- Fitted round a lathe spindle just behind its nose. It holds the front bearing in, keeps wood dust out and carries the spindle's lock pin.
- Datum: x = 0 at the column wall; x points to the work.
- Housing: end face at x 1, 107 mm in diameter, bore 80, four M6 threads on a 94 mm circle, at 45 degrees to the vertical. The bearing's outer ring ends at x -1.
- Spindle collar: 50 mm in diameter, turning at up to 2800 rev/min. It has lock holes at x 14, and spanner flats from x 28 that must stay free.
- Lock pin: M12 with an 8 mm peg, screwed in from below. It must not shake loose.
- Loads: if the motor starts with the pin in, its starting torque, 2.2 times the running torque, puts 46 N m on the spindle at the slowest belt step: 46 N m / 25 mm = 1840 N sideways on the pin. Hammer blows that drive a centre out push the bearing toward the work.
- Yearly number: 300.

Bearing cover, dust seal and lock are joined in one turned ring of C45. Spigot, bore and rim come from one chucking, so the gap round the spindle is even.

The spigot is 79.9 mm in diameter and 2 mm long, just enough to reach the bearing. It is hollowed to 70 mm, so it presses on the outer ring only. Four M6 screws take the blows when a centre is driven out.

The bore is 51 mm. That leaves a 0.5 mm gap round the collar, 25 mm long, which keeps dust back without rubbing at 2800 rev/min.

The lock pin's M12 thread runs radially through the 28 mm from rim to bore, which guides the pin well against the 1840 N. The ring is 25 mm thick, so at least 6 mm of steel remains on both sides of this thread, and the cap ends 2 mm short of the spanner flats. An M4 hole from the front face meets the thread. A screw with a soft tip in it brakes the pin.

CAD program (OpenSCAD, mm):

```openscad
// Nose cap. z = 0 is its face on the housing, at x = 1 on the lathe; z points to the work, and -y points down.

$fn = 192;

FRONT_SEAT_D = 80;
NOSE_CAP_X = 1;
NOSE_CAP_D = 107;
NOSE_CAP_L = 25;
NOSE_CAP_PCD = 94;
LOCK_X = 14;
LOCK_DRAG_R = 44;

bore = 51;
lead = 0.8;
bore_lead = 0.5;
seat_l = 2;
eps = 0.01;

// Blind threads going down from z = 0, with the core hole three pitches deeper.
module tapped(d, pitch, depth) {
    translate([0, 0, -depth])
        cylinder(d = d, h = depth + eps);
    translate([0, 0, -depth - 3 * pitch])
        cylinder(d = d - pitch, h = depth + 3 * pitch + eps);
}

// The stepped ring, with its ends and its bore chamfered.
module body() {
    seat_r = (FRONT_SEAT_D - 0.1) / 2;
    cap_r = NOSE_CAP_D / 2;
    bore_r = bore / 2;
    rotate_extrude()
        polygon([
            [seat_r - lead, -seat_l],
            [seat_r, -seat_l + lead],
            [seat_r, 0],
            [cap_r, 0],
            [cap_r, NOSE_CAP_L - lead],
            [cap_r - lead, NOSE_CAP_L],
            [bore_r + bore_lead, NOSE_CAP_L],
            [bore_r, NOSE_CAP_L - bore_lead],
            [bore_r, -seat_l + bore_lead],
            [bore_r + bore_lead, -seat_l]
        ]);
}

difference() {
    body();

    // recess in the seat
    translate([0, 0, -seat_l - eps])
        cylinder(d = 70, h = seat_l + eps);

    // bolt circle
    for (angle = [45 : 90 : 315])
        rotate([0, 0, angle])
            translate([NOSE_CAP_PCD / 2, 0, -eps])
                cylinder(d = 6.6, h = NOSE_CAP_L + 2 * eps);

    // lock pin
    translate([0, 0, LOCK_X - NOSE_CAP_X])
        rotate([90, 0, 0])
            cylinder(d = 12, h = NOSE_CAP_D);

    // a drag screw keeps the lock pin from shaking loose
    translate([0, -LOCK_DRAG_R, NOSE_CAP_L])
        tapped(4, 0.7, 5.5);
}
```
